When power fails, six springs push this plate 0.2 mm, or 0.4 mm once worn, from an electromagnet onto a friction disc that holds a motor's shaft. The magnet's poles span radii of 16 to 24 and 35 to 43.5 mm and must overcome 366 N; the springs press at 39.25 mm radius, at 45° and every 60°, the lining runs from 29 to 35 mm, and a shaft of up to 30.7 mm turns in the middle. On the same 39.25 mm radius stand three 6 mm pillars at 15°, 135° and 255°, which must stop the plate turning under 4.7 N·m, and three 7 mm screw heads at 75°, 195° and 315°; 20,000 are made yearly.

The plate is part of the magnet's circuit as well as a brake face, so it is mild steel S235, stamped and then ground flat on both sides.

Flux sets the thickness. Pulling 366 N takes about 0.77 mWb, all of which crosses the plate at the inner pole's edge. At 3.8 mm that section is 2π × 24 × 3.8 = 573 mm², or 1.3 T; half the thickness would saturate.

The outside is 87 mm, to cover the outer pole, and the 33 mm bore clears the shaft by at least 1.1 mm. Three open notches of 6.2 mm slide on the pillars with 0.1 mm a side, and each takes 4.7 / 0.03925 / 3 = 40 N. Three more of 8 mm clear the screw heads. Notches open at the rim can be punched with the outline.

The model, in FreeCAD:

```python
"""Armature."""

import FreeCAD as App
import Part
from FreeCAD import Vector

BRAKE_D = 87
BRAKE_CIRCLE, BRAKE_ANGLE = 78.5, 75  # fixing screws; springs and spacers follow at 30 degree steps
ARMATURE_THICK = 3.8
ARMATURE_BORE = 33
SPACER_D = 6
SCREW_NOTCH = 8


def annulus(inner, outer, thick):
    ring = Part.makeCylinder(outer / 2, thick)
    return ring.cut(Part.makeCylinder(inner / 2, thick))


GUIDE_NOTCH = SPACER_D + 0.2


def notches(width, first):
    """Three U-notches in a brake plate's rim."""
    r = width / 2
    x0 = BRAKE_CIRCLE / 2
    x1 = x0 + 10
    profile = Part.Wire([
        Part.Arc(Vector(x0, r, 0), Vector(x0 - r, 0, 0), Vector(x0, -r, 0)).toShape(),
        Part.LineSegment(Vector(x0, -r, 0), Vector(x1, -r, 0)).toShape(),
        Part.LineSegment(Vector(x1, -r, 0), Vector(x1, r, 0)).toShape(),
        Part.LineSegment(Vector(x1, r, 0), Vector(x0, r, 0)).toShape(),
    ])
    notch = Part.Face(profile).extrude(Vector(0, 0, ARMATURE_THICK))
    return [notch.rotated(Vector(0, 0, 0), Vector(0, 0, 1), first + i * 120) for i in range(3)]


armature = annulus(ARMATURE_BORE, BRAKE_D, ARMATURE_THICK)
armature = armature.cut(notches(SCREW_NOTCH, BRAKE_ANGLE))
armature = armature.cut(notches(GUIDE_NOTCH, BRAKE_ANGLE + 60))

result = armature.removeSplitter()
Part.show(result)
```
